This is the fixed core of a drone's outrunner motor. It joins stator and bearings to the arm. Depths count from the arm's face, along the motor axis.

- Arm: a 28 mm pad with a 9 mm centre hole. Four M3 screws on a 19 mm circle come through it and stand 4 mm out.
- Stator: 13 mm bore, 31 mm outside, 15 mm long, from depth 12 to 27. Its windings need air from the arm side, and three leads leave there.
- Shaft: 5 mm, in two 685 bearings (5 x 11 x 5 mm). Its thrust collar, with a shim, bears on the rear bearing's inner ring at depth 27. Between the inner rings stands a spacer, 7 mm outside and 15 mm long, matched to the distance between the base's bearing shoulders so that clamping doesn't load the balls. A screw at the arm end clamps the inner rings. Its washer and head need 2.4 mm, the last 0.4 mm of it in the arm's centre hole.

The propeller pushes 16.5 N toward the arm, and the stator reacts 0.46 N m. The rotor turns at 19,000 rpm. Make 1,200 a year.

Bearing seats and stator seat must run true to each other at 19,000 rpm, which points to turning. I use 7075-T6 bar, because the tube is only 1 mm thick round the rear bearing.

The rear bearing sits at 22 to 27 and the front one at 2 to 7, as far apart as the length allows: 20 mm between centres. Each rests against a shoulder with a 9 mm bore. The rear shoulder is on the arm side of its bearing, so it takes the 16.5 N directly. The seats are 0.01 mm under size for a light press. Aluminium grows more than steel, and about 80 °C of warming takes up that 0.01 mm, so the bearings are pressed in wet with retaining compound.

The outside is 12.96 mm, which leaves 0.04 mm for adhesive in the stator's bore. A 15 mm neck sets the stator's depth. Over 15 mm of length, 0.46 N m puts only about 0.12 MPa on the bond.

The flange is 26 mm across and 4.5 mm thick, tapped M3 for the 4 mm of screw. Four scallops milled between the screws leave four feet and open the way for air and leads.

The part in OpenSCAD (millimetres):

```openscad
// Motor base. z = 0 is the arm's face, and depth runs toward -Z.

$fn = 96;
eps = 0.01;

MOTOR_PCD = 19;  // the standard motor face: 4 x M3 on a 19 mm circle
FLANGE_D = 26;
FLANGE_T = 4.5;
SCALLOP_R = 8;
SCALLOP_AT = 17;
NECK_D = 15;
STACK_AT = 12;
STACK_L = 15;
STATOR_BORE = 13;
STACK_END = STACK_AT + STACK_L;
BREAK = 0.3;
BOND = 0.04;  // play of a bonded seat
BEARING_D = 11;
BEARING_W = 5;
BEARING_AT = [2, STACK_END - BEARING_W];
BEARING_SHOULDER_D = 9;
BEARING_PRESS = 0.01;

// A round body from its [diameter, depth] corners.
module turned(outline) {
    rotate_extrude()
        polygon([for (p = outline) [p[0] / 2, -p[1]]]);
}

// Four cutters through the flange, on a circle of radius at.
module flange_cuts(r, at, start = 0) {
    for (i = [0 : 3])
        rotate([0, 0, start + i * 90])
            translate([at, 0, -FLANGE_T - eps])
                cylinder(r = r, h = FLANGE_T + 2 * eps);
}

tube = STATOR_BORE - BOND;
seat = BEARING_D - BEARING_PRESS;
front = BEARING_AT[0] + BEARING_W;
rear = BEARING_AT[1];
c = BREAK;

difference() {
    turned([
        [seat + 2 * c, 0], [FLANGE_D, 0], [FLANGE_D, FLANGE_T],
        [NECK_D, FLANGE_T], [NECK_D, STACK_AT], [tube, STACK_AT],
        [tube, STACK_END - c], [tube - 2 * c, STACK_END],
        [seat + 2 * c, STACK_END], [seat, STACK_END - c], [seat, rear],
        [BEARING_SHOULDER_D, rear], [BEARING_SHOULDER_D, front],
        [seat, front], [seat, c]
    ]);
    flange_cuts(SCALLOP_R, SCALLOP_AT, 45);  // open between four feet, for air and leads
    flange_cuts(1.5, MOTOR_PCD / 2);  // M3
}
```
